- A coloured accent on the front of a white toy robot's left shoulder cap; it carries no load but a child's fingernails.
- Datum: the shoulder's axis; x outward from the torso, y up, z forward from the cap's seam.
- The cap's front is a smooth dome. Its crest stands at z 24 at x 0.6, 25.5 at x 10, 24 at x 21, 18.5 at x 30 and 9 at x 35.5; at x 10 it spans y −25.5 to 26.
- The cap's wall is 2 mm of ABS, with one hole, 3.1 across along z, at (7.5, −2). Behind it 2 mm is free.
- The panel must not reach the cap's inner edge at x 0.6, which turns close to the torso.
- Needed: 100,000 a year, in a colour that buyers may change.

A separate moulding gives a sharp colour edge, and a change of colour needs only other pellets. Paint would need a mask on a domed face and would chip.

The panel is ABS, like the cap, so cement bonds well. It stands an even 1.2 mm proud of the dome, with 0.05 mm under it for the cement. Its parting follows the same curve.

The outline is a wedge that runs from about x 2 to 28: some 28 mm high beside the torso and 15.5 at the outer end, where the dome drops away. The corners are rounded to about 2 mm and the edges lean 2°, so they draw from the mould. Along the top and beside the torso the 1.2 mm step is still nearly square and a fingernail can catch on it; along the bottom and at the outer end the dome slopes, which makes the step a ramp. The cement must reach the edge all round and leave no gap to pry in.

A 3 mm peg enters the cap's hole and comes out 0.8 mm inside. It places the panel while the cement sets; the curve of the dome keeps it from turning.

CAD program (CadQuery, mm):

```python
"""Left cap panel."""

import math
import cadquery as cq

DRAFT = 0.7
SKIN_DRAFT = 1.5
PEG = 3.0                                     # locates cemented trim
CAP_FACE = 0.6
CAP_ROWS = [(CAP_FACE, -25, 25, 24, 24, 0.68), (10, -26, 25.5, 25.5, 25.5, 0.7), (21, -25, 23.5, 24, 24, 0.7), (30, -19, 19, 18.5, 18.5, 0.68), (35.5, -9, 11, 9, 9, 0.62)]
CAP_PANEL, CAP_PANEL_PEG = [(1.5, 8.5), (28.5, 5), (27.5, -11.5), (1.5, -21)], (7.5, -2)


def tan(degrees):
    return math.tan(math.radians(degrees))


def evenly(rows, count=26):
    """Rows at even steps, on curves that pass through the given ones and never overshoot them."""
    steps = [math.hypot(b[0] - a[0], max(abs(v - u) for u, v in zip(a[1:4], b[1:4]))) for a, b in zip(rows, rows[1:])]
    rates = [[(v - u) / h for u, v in zip(a, b)] for a, b, h in zip(rows, rows[1:], steps)]
    slopes = [rates[0], *([2 * p * q / (p + q) if p * q > 0 else 0 for p, q in zip(a, b)] for a, b in zip(rates, rates[1:])), rates[-1]]
    out = []
    for i in range(count):
        s, k = i * sum(steps) / (count - 1), 0
        while k < len(steps) - 1 and s > steps[k]:
            s, k = s - steps[k], k + 1
        t, h = s / steps[k], steps[k]
        out.append([(1 + 2 * t) * (1 - t) ** 2 * a + t * (1 - t) ** 2 * h * p + t * t * (3 - 2 * t) * b + t * t * (t - 1) * h * q
                    for a, b, p, q in zip(rows[k], rows[k + 1], slopes[k], slopes[k + 1])])
    return out


def section(poles):
    """A smooth arch guided by six poles, closed by a straight line."""
    a, b, c, d, e, f = poles
    arch = cq.Edge.makeSpline(
        [a, (c + d) * 0.5, f],
        tangents=[(b - a) * 3, (d - c) * 1.5, (f - e) * 3],
        parameters=[0.0, 1.0, 2.0],
        scale=False,
    )
    return cq.Wire.assembleEdges([arch, cq.Edge.makeLine(f, a)])


def body(rows, wall, past=1.0):
    """A smooth, drafted half body along Y, `wall` inside the rows (y, x0, x1, depth below XY, height above XY, fullness).
    Fullness 0.55 is an ellipse and 1 nearly a box. It reaches a little past the parting plane."""
    rows = [(y, x0, x1, over, full) for y, x0, x1, under, over, full in rows]
    near = [(rows[max(k - 1, 0)], rows[min(k + 1, len(rows) - 1)]) for k in range(len(rows))]
    rows = [(r[0], *(r[i] + way * wall * math.hypot(1, (b[i] - a[i]) / (b[0] - a[0])) for i, way in ((1, 1), (2, -1), (3, -1))), r[4]) for r, (a, b) in zip(rows, near)]
    rows[0] = (rows[0][0] + wall, *rows[0][1:])
    rows[-1] = (rows[-1][0] - wall, *rows[-1][1:])
    middle, reach, wires = (rows[0][0] + rows[-1][0]) / 2, (rows[-1][0] - rows[0][0]) / 2, []
    for y, x0, x1, high, full in evenly(rows):
        mid, half, knee = (x0 + x1) / 2, (x1 - x0) / 2, full * (high + past) - past
        wires.append(section([
            cq.Vector(mid + u * (half - z * tan(SKIN_DRAFT)), y - z * tan(SKIN_DRAFT) * (y - middle) / reach, z)
            for u, z in ((1, -past), (1, knee), (full, high), (-full, high), (-1, knee), (-1, -past))
        ]))
    return cq.Solid.makeLoft(wires)


def post(at, d, z0, z1, draft=DRAFT):
    """A drafted cylinder: d across at z0, it narrows toward z1, below it."""
    length = z0 - z1
    return cq.Solid.makeCone(d / 2, d / 2 - length * tan(draft), length, cq.Vector(*at, z0), cq.Vector(0, 0, -1))


def height(skin, at):
    """How far from the parting plane the skin lies over that spot."""
    line = cq.Edge.makeLine(cq.Vector(*at, 0), cq.Vector(*at, 50))
    return max(v.Z for v in line.intersect(skin).Vertices())


def trim_plate(surface, points, radius, thick, pegs):
    """A plate that lies on a curved shell, with the pegs that it is cemented by."""
    outline = cq.Sketch().polygon([*points, points[0]]).vertices().fillet(radius)
    plate = (
        cq.Workplane("XY", origin=(0, 0, 5))
        .placeSketch(outline)
        .extrude(45, taper=2)
        .intersect(cq.Workplane(obj=surface(-thick)))
        .cut(cq.Workplane(obj=surface(-0.05)))
    )
    for at in pegs:
        top = height(surface(0), at)
        plate = plate.union(cq.Workplane(obj=post(at, PEG, top + 0.7 * thick, top - 2.8)))
    return plate


def cap_skin(wall):
    return body(CAP_ROWS, wall).rotate(cq.Vector(0, 0, 0), cq.Vector(0, 0, 1), -90)


result = trim_plate(cap_skin, CAP_PANEL, 2.5, 1.2, [CAP_PANEL_PEG])
```
